House two cameras on the front of a robot's upright. Origin: the crest of the upright's bowed face, radius 329 mm, bowed across; heights up, distances outward.

Two M4 screws come through the upright from behind at ±35 mm across, 28 mm up, and reach 10 mm past its face. Camera cables leave the upright through a 20 mm hole, 14 mm up.

Both cameras come on one bracket, fixed by two 2.9 mm tapping screws at ±20 mm across, 32 mm up, 35 mm out, driven from behind. The colour camera's 10 mm lens looks straight ahead on the middle line at that height. The depth camera, 60 x 17 x 11 mm, looks ahead and down at 45 degrees; the middle of its front is 34.6 mm out and 10.9 mm below the origin. Each needs a flat 1.5 mm window, glued on.

A screen housing overhead begins 64 mm up near the upright, but 56 mm up from 13 mm out. Stay within 60 mm of the upright. Indoors, at elbow height of standing staff, so no sharp edges. 500 a year.

Bosses, window seats and a curved rim in one small shell call for moulding; PC-ABS is tough enough for knocks. The walls are 2.5 mm, the front 3.2 mm.

The shell tapers from 99 x 111 mm at the upright to a 90 x 52 mm face, and stands out 53 mm. Its underside slopes at 45 degrees, square to the depth camera's view, with a 58 x 9 mm slit for it. The face has a recess 1.5 mm deep for an 80 x 42 mm window, and a 16 mm hole for the lens.

Everything is drawn along one direction, outward from the upright. The slit is shaped along that pull too, so the tool needs no slide. Cut plain, its lower lip is a bare 45-degree edge on the outside, too sharp for elbow height, so the slit's outer edge is rounded by 0.5 mm. The round faces outward and draws with the rest. The tool parts along the bowed rim, which follows the upright's 329 mm radius and closes on it without a gap.

Two bosses with melted-in M4 inserts bear on the upright, so the screws pull against solid plastic and not the rim. Two slimmer ones take the camera bracket.

The part in build123d (millimetres):

```python
"""Camera pod."""

from functools import cache
from math import cos, radians, sin
from build123d import *

LEFT = (1, 0, 0)
AHEAD = (0, -1, 0)
ON_BASE = (Align.CENTER, Align.CENTER, Align.MIN)
HANGING = (Align.CENTER, Align.CENTER, Align.MAX)
UPRIGHT_W = 190
UPRIGHT_SIDE = 28
UPRIGHT_DEPTH = 42
WALL = 2.5
PILOT, BOSS_D, INSERT_D, INSERT_BOSS = 2.3, 6.5, 5, 9
POD_BACK, POD_BACK_AT = (100, 117, 10), (8, -2.5)  # width, height, corner; y, z
POD_FRONT, POD_FRONT_AT, POD_LEAN = (90, 52, 8), (-48, 26), 11
POD_FACE_T = 3.2
WINDOW = (80, 42, 5)
SLIT = (58, 9)
SLIT_AT = 20
SLIT_EDGE = 0.5  # radius of the slit's outer edge, whose lower lip is a sharp 45 degrees without it
PANE_T = 1.5
POD_SCREW, LENS_Z, LENS_D = (35, 28), 32, 10
POD_BOSS_Y = 1.5
POD_SEAT = 9
CAMERA_Y = -35
CAMERA_SCREW_X = 20


def aim(point, way, across=None):
    """The place at a point whose z points along way."""
    return Location(Plane(origin=point, x_dir=across, z_dir=way))


BOW = ((UPRIGHT_W / 2) ** 2 + (UPRIGHT_DEPTH - UPRIGHT_SIDE) ** 2) / (2 * (UPRIGHT_DEPTH - UPRIGHT_SIDE))
POD_FACE = Plane((0, *POD_FRONT_AT), LEFT, (0, -cos(radians(POD_LEAN)), sin(radians(POD_LEAN))))
POD_TOP = POD_BACK_AT[1] + POD_BACK[1] / 2
POD_CHIN = POD_FACE.from_local_coords((0, -POD_FRONT[1] / 2))
POD_DOWN = (Vector(0, POD_BACK_AT[0], POD_BACK_AT[1] - POD_BACK[1] / 2) - POD_CHIN).normalized()
POD_UNDER = Plane(POD_CHIN + POD_DOWN * SLIT_AT, LEFT, (0, POD_DOWN.Z, -POD_DOWN.Y))  # at the slit, z outward


@cache
def pod_body(wall=0):
    """The pod's outer form; with a wall, the room inside it."""
    with BuildPart() as body:
        for plane, (width, height, corner) in ((Plane((0, *POD_BACK_AT), LEFT, AHEAD), POD_BACK), (POD_FACE, POD_FRONT)):
            chin = -1 / POD_UNDER.z_dir.dot(plane.y_dir)  # the sloping wall, measured in this section
            with BuildSketch(plane):
                with Locations((0, wall * (chin - 1) / 2)):
                    RectangleRounded(width - 2 * wall, height - wall * (1 + chin), corner - wall)
        loft(ruled=True)
        if wall:
            split(bisect_by=POD_FACE.offset(-POD_FACE_T), keep=Keep.BOTTOM)
        else:
            fillet(body.faces().sort_by(Axis.Y)[0].edges(), 2)
    return body.part


with BuildPart() as room:
    add(pod_body(WALL))
    for s in (1, -1):  # bosses; those of the inserts bear on the upright
        with Locations(aim((s * POD_SCREW[0], POD_BOSS_Y + 2, POD_SCREW[1]), AHEAD)):
            Cone(INSERT_BOSS / 2, INSERT_BOSS / 2 + 0.7, 62, align=ON_BASE, mode=Mode.SUBTRACT)
        with Locations(aim((s * CAMERA_SCREW_X, CAMERA_Y, LENS_Z), AHEAD)):
            Cone(BOSS_D / 2, BOSS_D / 2 + 0.4, 20, align=ON_BASE, mode=Mode.SUBTRACT)
with BuildPart() as pod:
    add(pod_body())
    add(room.part, mode=Mode.SUBTRACT)
    with Locations((0, 0, POD_TOP)):  # a land for the mould's gate
        Box(8, 5, 1.5, align=HANGING)
    with Locations((0, BOW, 0)):  # the rim follows the upright's bow
        Cylinder(BOW, 200, mode=Mode.SUBTRACT)
    with BuildSketch(POD_FACE.offset(-PANE_T)):
        RectangleRounded(WINDOW[0] + 0.4, WINDOW[1] + 0.8, WINDOW[2])
    extrude(amount=4, dir=AHEAD, mode=Mode.SUBTRACT)
    for grow, shift in ((0, 6), (0.4, -3)):  # the slit, drawn along the mould's pull
        with BuildSketch(Plane(POD_UNDER.origin + (0, shift, 0), LEFT, POD_UNDER.z_dir)):
            RectangleRounded(SLIT[0] + grow, SLIT[1] + grow, 3)
    loft(ruled=True, mode=Mode.SUBTRACT)
    places = [(e, POD_UNDER.to_local_coords(e.center())) for e in pod.edges()]
    fillet([e for e, p in places if abs(p.X) < SLIT[0] / 2 + 1 and abs(p.Y) < SLIT[1] / 2 + 1 and abs(p.Z) < 0.1], SLIT_EDGE)  # the slit's edges on the outer face
    with Locations(aim((0, CAMERA_Y, LENS_Z), AHEAD)):
        Cylinder(LENS_D / 2 + 3, 20, align=ON_BASE, mode=Mode.SUBTRACT)
    for s in (1, -1):
        with Locations(aim((s * CAMERA_SCREW_X, CAMERA_Y, LENS_Z), AHEAD)):
            Cylinder(PILOT / 2, 20, align=ON_BASE, mode=Mode.SUBTRACT)
        with Locations(aim((s * POD_SCREW[0], POD_BOSS_Y, POD_SCREW[1]), AHEAD)):
            Cylinder(INSERT_D / 2, 2 * POD_SEAT, mode=Mode.SUBTRACT)
            with Locations((0, 0, POD_SEAT)):
                Cone(INSERT_D / 2 + 0.1, INSERT_D / 2 + 0.8, 50, align=ON_BASE, mode=Mode.SUBTRACT)

result = pod.part
```
